A therapy glove pushes and pulls the thumb through a cover on its back, and this piece holds the pad side of the thumb to that cover. The cover ends in a flat rim, 26 mm wide over its outside with nose corners of 7 mm radius; over the broad part of the thumb its 2 mm cloth measures at least 33 mm round the inside from rim to rim, and thumbs are up to 18 mm across. As the thumb closes on an object, the cover creeps forward by up to 25 mm at working pressure and 32 mm at stall, and the thumb must not slip out; the glove is worn daily on damp skin, and 20,000 are made a year.

Slipping off is the danger, so length comes first. The pocket is 48 mm long, 46 mm of it clear inside, and still holds 14 mm of thumb after the cover has crept 32 mm at stall.

An 18 mm thumb is 57 mm round. The cover gives 33 mm of that where it is tightest, so the pocket must add at least 24 mm. A shallow tray does it: 22 mm wide and 2 mm deep inside, it adds about 25 mm after its corners. Empty, it lies nearly flat, and the soft cloth rounds out as the thumb goes in.

The material is 2 mm neoprene, drawn over a pad and trimmed at rim and mouth. That forms floor, sides and closed nose in one piece, with no seam under the pad of the thumb. The outside is 26 mm wide with 7 mm nose corners, so its upright edge meets the cover's rim for an edge-to-edge seam. The lower edges are rounded at 3.5 mm.

The model, in CadQuery:

```python
"""Thumb pocket."""

import cadquery as cq

cloth_t = 2
tip_r = 7
thumb_w = 26
hood_nose = 32.5
thumb_pocket_depth, thumb_pocket_r = 4, 3.5  # empty, it lies nearly flat; its girth of 58 takes a thumb of 18 unstretched
thumb_pocket_l = 48


def thumb_pad(inset, length=thumb_pocket_l):
    """The room of the thumb under the rim, this far inside the pocket's outer face."""
    depth = thumb_pocket_depth - inset
    return (
        cq.Workplane("XY", origin=(0, hood_nose - length, -depth))
        .box(thumb_w - 2 * inset, length - inset, depth, centered=(True, False, False))
        .edges("|Z and >Y")
        .fillet(tip_r - inset)
        .faces("<Z")
        .edges("not <Y")
        .fillet(thumb_pocket_r - inset)
    )


pocket = thumb_pad(0).cut(thumb_pad(cloth_t))

result = pocket
```
